The dust bin of a robot vacuum needs a lid by which the user also lifts the bin out, with two fingers.

Datum: centre of the bin's rim. The rim's outline is 168 x 56 mm with 5 mm corners, except 18 mm at the corner on the -x, +y side. The bin's wall is 3 mm. Outside, in the middle of each long wall, is a tooth 12 mm wide and 0.75 mm proud. Its flat underside is 9.6 mm below the rim, and it slopes away above.

A filter fills y -24.5 to -14.4 up to 2 mm below the rim. Above the rim only 2.3 mm are free. The frame round the bin leaves 0.6 mm, and 2.4 mm within 10 mm of x = 0.

A full bin weighs up to 0.5 kg; allow 10 N for a jerk. The lid is opened for every emptying by hand and rinsed under the tap. 30,000 a year.

The lid has to snap, seal roughly and carry the bin, so I mould it in PC-ABS, which is tough enough for a repeated snap.

The plate is 2 mm thick, under the 2.3 mm limit. A lip 1.6 mm deep enters the bin with 0.15 mm of play and stays above the filter.

Nothing may stand up as a handle, so the grip goes downward: two wells, 40 x 11 mm and 8 mm deep, with a 7 mm ridge between them to pinch. They sit 6 mm off centre, away from the filter.

In the middle of each long side a loop, 18 mm wide and 1.55 mm thick, hangs down and snaps over the tooth. It bends out by about 0.6 mm over a length of 9.8 mm: 1.5 x 1.55 x 0.6 / 9.8² = 1.5 % strain. The tooth's flat underside then holds the loop's lower bar. In a lift the four legs share 10 N, less than 1 MPa.

To open the lid, the bar has to be pulled out past the square tooth, and a plain bar would offer no hold: behind its foot only 0.4 mm are free (0.15 mm, and 0.13 mm of draft on loop and bin each), hardly a fingernail's thickness. So the bar's lower inner edge has a bevel 0.8 mm deep and 1.2 mm high, and a nail finds 1.2 mm. The foot keeps 0.5 mm of thickness, and the upper half of the bar, which bears on the tooth, stays whole.

CAD program (CadQuery, mm):

```python
"""Bin lid. Two loops snap over the bin's teeth, so that the bin can be lifted by its lid.
The centre of the bin's rim lies at (0, 30, 75.2) here; z is up."""

import cadquery as cq

WALL = 2
SHELL = 3
DRAFT = 0.6
BIN_HALF = 84
BIN_Y = (2, 58)
BIN_TOP = 75.2
BIN_R = 5
BIN_KEY_R = 18
CATCH_HALF = 6
CATCH_Z = BIN_TOP - 9.6

BIN_DEEP = BIN_Y[1] - BIN_Y[0]
BIN_MIDDLE = sum(BIN_Y) / 2


def bin_plan(t):
    """One large corner lets the bin in one way round only."""
    return (
        cq.Sketch()
        .rect(2 * (BIN_HALF - t), BIN_DEEP - 2 * t)
        .vertices("<Y or >X")
        .fillet(BIN_R - t)
        .reset()
        .vertices("<X and >Y")
        .fillet(BIN_KEY_R - t)
        .reset()
    )


def well_plan(wide, deep, r):
    return cq.Sketch().push([(0, 6 - 9), (0, 6 + 9)]).rect(wide, deep).reset().vertices().fillet(r).reset()


CATCHES = list(zip(BIN_Y, (-1, 1)))  # the bin's long walls, and the way out from each

rim = cq.Workplane("XY", origin=(0, BIN_MIDDLE, BIN_TOP))

# A flat lid with a lip that enters its vessel
lip = (
    rim.placeSketch(bin_plan(SHELL + 0.15)).extrude(-1.6)
    .cut(rim.placeSketch(bin_plan(SHELL + 1.4)).extrude(-1.6))
)
lid = rim.placeSketch(bin_plan(0)).extrude(WALL).union(lip)

# loops
lid = lid.union(rim.rect(2 * (CATCH_HALF + 3), BIN_DEEP + 2 * 1.7).extrude(WALL))
loops = (
    rim.pushPoints([(0, out * (BIN_DEEP / 2 + (0.15 + 1.7) / 2)) for y, out in CATCHES])
    .rect(2 * (CATCH_HALF + 3), 1.7 - 0.15)
    .extrude(CATCH_Z - 3 - BIN_TOP, taper=DRAFT)
)
eyes = (
    cq.Workplane("XY")
    .box(2 * (CATCH_HALF + 0.3), BIN_DEEP + 2 * 40, 4.5 + 0.15, centered=(True, True, False))
    .translate((0, BIN_MIDDLE, CATCH_Z - 0.15))
)
lid = lid.union(loops).cut(eyes)

# bevels that let a fingernail behind the bars
for y, out in CATCHES:
    bevel = (
        cq.Workplane("YZ")
        .polyline([(y, CATCH_Z - 3), (y + out * 1.08, CATCH_Z - 3), (y, CATCH_Z - 1.4)])
        .close()
        .extrude(CATCH_HALF + 3, both=True)
    )
    lid = lid.cut(bevel)

# two finger wells
lid = lid.union(rim.placeSketch(well_plan(44, 15, 5)).extrude(-8, taper=DRAFT))
lid = lid.cut(
    rim.workplane(offset=WALL).placeSketch(well_plan(40, 11, 3)).extrude(-(WALL + 6), taper=DRAFT)
)

result = lid
```
